Liquid spilt on top of a laboratory centrifuge runs forward to the joint between its deck and its front panel. Mains electrics lie right below. Design what closes that joint.

The two painted steel sheets overlap there at 45 degrees, with a gap of 0.8 mm. The overlap is flat for 34 mm, measured up the slope from the deck's lower edge. It runs between two side walls that are 622 mm apart, while the deck itself is only 621 mm wide. Three M4 screws clamp the sheets together, 10 mm up from that edge, at 280 and 72 mm left and 280 mm right of the middle.

Expect water and 70% ethanol. The front panel comes off for service and must go back on without any refitting of your part. We build 800 machines a year.

The gap is even and flat, so a plain strip does the job, and EPDM stands water and ethanol. But solid rubber 1 mm thick would not seal reliably. To squeeze 624 x 28 mm of it to 0.8 mm, by a fifth, takes at least 0.4 MPa even in soft rubber with a modulus of 2 MPa. That is 7 kN, and many times more because so thin a strip has no room to bulge. The three screws are up to 352 mm apart, and the sheets between them bow away first. So the strip is soft closed-cell EPDM sponge, 1.5 mm thick. Even that, squeezed to 0.8 mm, pushes with about 0.06 MPa, or 1.7 N on each millimetre of length, and over 352 mm it would lift the 2 mm sheet until it lay all but slack. So three more M4 screws are asked of the designer of the two sheets, 176 mm left and 45 and 163 mm right of the middle, with the same holes and nuts as the first three. The strip has the holes for all six. Neighbours are then at most 118 mm apart, the upper 38 mm of the front panel bows by some 0.2 mm between them, and the sponge stays squeezed by about a third.

The strip is 624 mm long, 3 mm more than the deck, to reach both side walls and close the half-millimetre seams there too. At 622 mm it would only just touch the walls, and one cut slightly short would leave a slit; the 2 mm more make it press on both. The strip leaves the seams between deck and walls open above it, and what it holds back could run down through them, so they get a bead of silicone sealant once the deck is in. The bead sets before the front panel goes on, so that it doesn't glue that panel down. At 28 mm wide the strip stays on the flat, starting about 2 mm above the deck's lower edge and ending short of the bend. The screws pass through 4.5 mm holes, each with rubber all round it.

It is cut from self-adhesive strip on a steel-rule die, which makes outline and holes in one stroke with a cheap tool. The adhesive holds it to the deck, so it stays in place when the front panel comes off.

CAD program (CadQuery, mm):

```python
"""Front seal. Keeps what is spilt on the deck out of the lap above the electrics.

y runs up the slope from the crease where the front panel leans back; the deck's lower edge is at y = 121.
z = 0 is the face that sticks to the deck.
"""

import cadquery as cq

WIDTH = 630
PLATE = 4
WALL_X = WIDTH / 2 - PLATE
FRONT_SCREWS = [(x, 131) for x in (-280, -176, -72, 45, 163, 280)]  # close enough that the sheets don't bow off the sponge
LAP_SEAL = (123, 151)
LAP_SEAL_T = 1.5  # soft closed-cell EPDM sponge, drawn free; the lap squeezes it to 0.8
LAP_SEAL_END = 1  # extra length at each end, pressed against the side wall

seal = (
    cq.Workplane("XY")
    .center(0, sum(LAP_SEAL) / 2)
    .rect(2 * (WALL_X + LAP_SEAL_END), LAP_SEAL[1] - LAP_SEAL[0])
    .extrude(LAP_SEAL_T)
    .cut(cq.Workplane("XY").pushPoints(FRONT_SCREWS).circle(4.5 / 2).extrude(LAP_SEAL_T))
)

result = seal
```
